A linear actuator pushes and pulls with up to 1,200 N through an eye 20 mm wide with a 6.05 mm bore. At one end the eye hangs between two steel plates, each 4.76 mm thick with a 6.2 mm hole, whose inner faces lie 10.3 mm from the middle. At the other it sits in a round socket of 30 mm diameter with a 6 mm cross hole. One pin must fit both places, be held at both ends and come out with hand tools for service. It only rocks by a few degrees, at 10 mm/s, above the wet zone but in damp air. With three in each machine, 900 are needed a year.

The bores fix the diameter, so the question is whether 6 mm holds. In double shear 1,200 N gives 1,200 / (2 × 27.8) = 22 MPa. Bending between plates and eye is worse: about 4.6 N m, or 220 MPa. Cold-drawn free-cutting steel takes that, and it turns quickly.

The pin is 5.95 mm in diameter, so it slides through the tightest hole by hand. It has no head. Each end has a groove, 5 mm in diameter and 0.75 mm wide, for a standard E-clip, so it can be drawn out to whichever side has room.

The grooves start 15.26 mm from the middle: 10.3 plus 4.76 for the plate, plus 0.2 mm of play. The socket's radius of 15 mm fits between the same clips. Beyond each groove 3 mm of shoulder remain to back the clip, which makes the pin 38 mm long. The ends are chamfered, and zinc plating deals with the damp.

CAD program (CadQuery, mm):

```python
"""Eye pin."""

import cadquery as cq

PLATE = 4.76
END_PLAY = 0.2
EYE_PIN_D = 6
HANGER_IN = 10.3
EYE_CLIP = HANGER_IN + PLATE + END_PLAY

PIN_PLAY, PIN_TAIL = 0.05, 3


def clip_pin(d, reach, groove, width):
    pin = (
        cq.Workplane("XY")
        .cylinder(2 * (reach + width + PIN_TAIL), (d - PIN_PLAY) / 2)
        .faces("|Z")
        .edges()
        .chamfer(0.5)
    )
    ring = (
        cq.Workplane("XY", origin=(0, 0, reach))
        .circle(d / 2)
        .circle(groove / 2)
        .extrude(width)
    )
    return pin.cut(ring).cut(ring.mirror("XY"))


result = clip_pin(EYE_PIN_D, EYE_CLIP, 5, 0.75)  # with DIN 6799 grooves
```
